Between a motor's shaft and its encoder disc we need a small hub. Distances are rearward from the shaft's end.

The shaft ends in a stub, 10.02 across and 5 long, with a shoulder behind it and an M3 thread, 7.5 deep, in its end. The glass disc is 42 across with a 16 bore, 1 thick, and its front face belongs at 3.0. The disc is centred by its tracks on the turning shaft and then bonded, so it needs some freedom. A ring magnet, 12 x 6 x 2, turns with the hub and faces a circuit board at 7.0. Fixed screw heads leave 28 across up to -1.5. Speed is 3000 r/min, temperature about 94 °C, and the hub must not shunt the magnet's field. 20,000 a year.

Steel would draw off the magnet's field, so the hub is turned from 6061 bar. All its features are round, and the disc's seat is finished on the second side in a collet.

A 10 mm socket, 4.5 deep, is pressed on the stub and bottoms on its end, so the shaft's end sets the disc's height. Aluminium outgrows steel by about 0.01 here at 94 °C, half of the 0.02 press. An M3 screw through the 1.5 mm web secures it. The screw is of austenitic stainless steel, as plain steel inside the magnet would draw off its field too.

The disc lies on a flange 26 across and 2 thick. The spigot inside it is 15.8, which leaves the disc 0.2 of float for centring. A pocket of 12.2 in the same spigot takes the magnet, and the screw's head sits in the magnet's bore. The body is 18 across, clear of the fixed screws.

The model, in CadQuery:

```python
"""Encoder hub. z = 0 lies on its front face, 4.5 ahead of the shaft's end, and z runs rearward.

STUB_END and DISC_HUB_AT are distances behind the motor's mounting face.
"""

import cadquery as cq

EDGE = 0.3
CLEAR = {2.5: 2.9, 3: 3.4, 4: 4.5, 5: 5.5}
STUB_D = 10
STUB_END = 105.5
DISC_HUB_AT, DISC_HUB_D, DISC_HUB_L, DISC_HUB_WEB = 101, 18, 9, 6
DISC_SEAT_D, DISC_SEAT, DISC_SEAT_T = 26, 7.5, 2
DISC_BORE = 16
DISC_FLOAT = 0.2  # room to centre the tracks on the turning shaft before the adhesive is cured
TURN_MAGNET = (6, 12, 2)

HUB_SOCKET = STUB_END - DISC_HUB_AT
HUB_POCKET_D, HUB_SPIGOT_D = TURN_MAGNET[1] + 0.2, DISC_BORE - DISC_FLOAT

c, under = EDGE, DISC_SEAT - DISC_SEAT_T
hub = (
    cq.Workplane("XZ")
    .polyline([
        (STUB_D / 2 + c, 0),
        (DISC_HUB_D / 2, 0),
        (DISC_HUB_D / 2, under),
        (DISC_SEAT_D / 2, under),
        (DISC_SEAT_D / 2, DISC_SEAT),
        (HUB_SPIGOT_D / 2, DISC_SEAT),
        (HUB_SPIGOT_D / 2, DISC_HUB_L - c),
        (HUB_SPIGOT_D / 2 - c, DISC_HUB_L),
        (HUB_POCKET_D / 2, DISC_HUB_L),
        (HUB_POCKET_D / 2, DISC_HUB_WEB),
        (CLEAR[3] / 2, DISC_HUB_WEB),
        (CLEAR[3] / 2, HUB_SOCKET),
        (STUB_D / 2, HUB_SOCKET),
        (STUB_D / 2, c),
    ])
    .close()
    .revolve(360, (0, 0), (0, 1))
)

result = hub
```
